Above a robot's ball-throwing wheel, this part closes the gap between two rails and carries a camera. The datum is the camera guard's centre, level with the rails' tops. The rails are 25 mm wide slotted bars with centre lines at x = ±110.5 mm, and give support from y = -67.5 to 75 mm. The wheel is 200 mm across and 50 mm wide, centred on x = 0; its axis is at y = 15 mm, 106 mm below the datum. On top go a round lid, 126 mm across, and the camera's foot, which has 4.5 mm holes at (±18, 35). Two camera leads must pass down without touching the wheel. A hand may press on the middle with 100 N. One is needed a year.

Only 6 mm separates the wheel's top from the rails' tops, so the part has to be flat and must not sag. A laser-cut 5052-H32 sheet, 246 x 142.5 mm and 3 mm thick, spans the 196 mm between the rails. Under 100 N at mid-span it bends by 100 × 196³/(48 × 69,000 × 321) = 0.7 mm, at about 23 MPa.

It reaches the rails' outer edges, and four 5.5 mm holes on their centre lines take M5 screws into the slots.

The camera's two 4.5 mm holes lie above the wheel. With button heads underneath, 2.2 mm high, about 5 mm stays clear of the rim.

The leads go through a 12 mm hole at x = 42 mm, sized for a rubber grommet. The hole's edge is 11 mm outside the wheel's side, so the leads drop past the wheel. The corners are rounded to 10 mm.

CAD program (CadQuery, mm):

```python
"""Launcher cap."""

import cadquery as cq

BAR = 25
HALF = BAR / 2
CLEAR = {3: 3.4, 4: 4.5, 5: 5.5, 6: 6.6}  # clearance holes, by thread
BASE_X = 345
END_X = BASE_X - HALF
CHUTE_X = -222
LAUNCH_X = 2 * CHUTE_X + END_X  # centre line of one rail; the other's is at -END_X
LAUNCH_Y = 190
CHUTE_W = LAUNCH_X + END_X - BAR
CAP_T, CAP_Y, CAP_SCREW_Y = 3, (LAUNCH_Y - HALF, 320), (222, 300)
TUB_Y = 245
GROMMET_D = 12
CAMERA_SCREWS = 36
CAMERA_FOOT = 45
CAMERA_WIRE = (42, 0)

CAP_SCREWS = [(u * (CHUTE_W + BAR) / 2, y - TUB_Y) for u in (-1, 1) for y in CAP_SCREW_Y]
LID_HOLES = [(u * CAMERA_SCREWS / 2, CAMERA_FOOT - 10) for u in (-1, 1)]
corner = 10

plate = (
    cq.Workplane("XY", origin=(0, CAP_Y[0] - TUB_Y, 0))
    .box(CHUTE_W + 2 * BAR, CAP_Y[1] - CAP_Y[0], CAP_T, centered=(True, False, False))
    .edges("|Z")
    .fillet(corner)
)

result = (
    plate.faces(">Z")
    .workplane(origin=(0, 0, 0))
    .pushPoints(CAP_SCREWS)
    .hole(CLEAR[5])
    .pushPoints(LID_HOLES)
    .hole(CLEAR[4])
    .pushPoints([CAMERA_WIRE])
    .hole(GROMMET_D)
)
```
